Burs are changed several times a shift on a 30,000 rpm spindle. This part closes the collet on the bur's shank and draws the collet out again when it is undone.

- Collet: ER11. Its head is 11.5 mm in diameter, with a front cone 2.5 mm long at 30° to the axis. Behind the head is a groove 9.5 mm in diameter and 2.2 mm wide. Its taper sits in the shaft at 8° to the axis.
- Shaft: M18 × 1 outside thread. With the collet seated, the shaft's end is 6.5 mm behind the collet's front face. A spanner hexagon starts 17.5 mm behind the shaft's end and must stay free.
- Closing the collet by 0.5 mm in diameter must be possible.
- The bur must run true, and the part must not unbalance the rotor.
- Turned with an open spanner. Abrasive aluminium dust.
- Yearly need: 600.

The nut presses on the collet's head with a 30° cone and must also pull it back. An eccentric lip does that: 11.6 mm across and 0.5 mm off centre. The head passes it when pushed aside into a 13 mm recess; once centred, it overlaps the lip by 0.45 mm on one side. A small hole on the heavier side balances the lip.

Closing by 0.5 mm takes 0.25/tan 8° + 0.25/tan 30° = 2.2 mm of travel. The nut leaves 2.5 mm between lip and shaft.

The outside is 22 mm, with two flats 20 mm apart. That leaves about 1 mm of wall over the M18 thread, so the steel must be strong: 42CrMo4, hardened, which also resists wear from the collet. The 17 mm length gives about 10 mm of thread and stays clear of the shaft's hexagon.

It is turned and milled, then hardened. The cone is ground last on a threaded arbor, so it runs true to the thread.

CAD program (CadQuery, mm):

```python
"""Collet nut.

z runs rearward from the nut's front face, which lies 0.5 behind the collet's front face when the collet is seated.
COLLET_X and NUT_X are the places of these two faces along the spindle.
"""

import math
import cadquery as cq

SEAM = 0.2
EDGE = 0.3
RELIEF = 1.6  # width of the thread's run-out groove
DRILL_POINT = 0.3  # its height, in diameters
COLLET_X = -100
COLLET_D = 11.5
COLLET_CONE_L = 2.5
ER_CONE = 30
SHAFT_THREAD = 18
NUT_D = 22
NUT_L = 17
NUT_CHAMFER = 2
NUT_AF = 20
NUT_FLAT_L = 13
NUT_X = COLLET_X + 0.5
NUT_LIP_D, NUT_LIP_OFF, NUT_LIP_Z, NUT_LIP_T = 11.6, 0.5, 2.9, 0.6  # an eccentric lip: the collet's head passes it off centre, and is pulled out by it
NUT_RECESS_D, NUT_RECESS_W = 13, 0.9  # room for the head to pass
NUT_TRIM_R, NUT_TRIM_D, NUT_TRIM_DEPTH = 7.5, 1.5, 2.2  # a hole that balances the lip


def tan(degrees):
    return math.tan(math.radians(degrees))


COLLET_FACE_D = COLLET_D - 2 * COLLET_CONE_L * tan(ER_CONE)
NUT_MOUTH_D = COLLET_FACE_D + 2 * (NUT_X - COLLET_X) * tan(ER_CONE)
NUT_CONE_L = NUT_LIP_Z - NUT_RECESS_W
NUT_FLOOR_Z = NUT_LIP_Z + NUT_LIP_T  # it leaves 2.5 before the shaft, and closing the collet by 0.5 takes 2.2
NUT_THROAT_D = NUT_LIP_D - 2 * NUT_LIP_OFF - EDGE  # as turned, before the lip is milled
COLLET_NUT = [
    (NUT_D - 2 * NUT_CHAMFER, 0),
    (NUT_D, NUT_CHAMFER),
    (NUT_D, NUT_L - EDGE),
    (NUT_D - 2 * EDGE, NUT_L),
    (SHAFT_THREAD, NUT_L),
    (SHAFT_THREAD, NUT_FLOOR_Z + RELIEF),
    (SHAFT_THREAD + SEAM, NUT_FLOOR_Z + RELIEF),
    (SHAFT_THREAD + SEAM, NUT_FLOOR_Z),
    (NUT_THROAT_D, NUT_FLOOR_Z),
    (NUT_THROAT_D, NUT_LIP_Z),
    (NUT_RECESS_D, NUT_LIP_Z),
    (NUT_RECESS_D, NUT_CONE_L),
    (NUT_MOUTH_D + 2 * NUT_CONE_L * tan(ER_CONE), NUT_CONE_L),
    (NUT_MOUTH_D, 0),
]


def drilled(d, depth, origin):
    """A blind hole that ends in the drill's point."""
    return (
        cq.Workplane("XZ", origin=origin)
        .polyline([(0, 0), (d / 2, 0), (d / 2, -depth), (0, -depth - DRILL_POINT * d)])
        .close()
        .revolve(360, (0, 0, 0), (0, 1, 0))
    )


nut = (
    cq.Workplane("XZ")
    .polyline([(d / 2, z) for d, z in COLLET_NUT])
    .close()
    .revolve(360, (0, 0, 0), (0, 1, 0))
)
lip = cq.Workplane("XY", origin=(NUT_LIP_OFF, 0, NUT_FLOOR_Z)).circle(NUT_LIP_D / 2).extrude(-NUT_LIP_T)
trim = drilled(NUT_TRIM_D, NUT_TRIM_DEPTH, (-NUT_TRIM_R, 0, NUT_FLOOR_Z))
flats = (
    cq.Workplane("XY", origin=(0, 0, NUT_L))
    .pushPoints([(NUT_AF / 2 + 1, 0), (-NUT_AF / 2 - 1, 0)])
    .rect(2, NUT_D)
    .extrude(-NUT_FLAT_L)
)

result = nut.cut(lip).cut(trim).cut(flats)
```
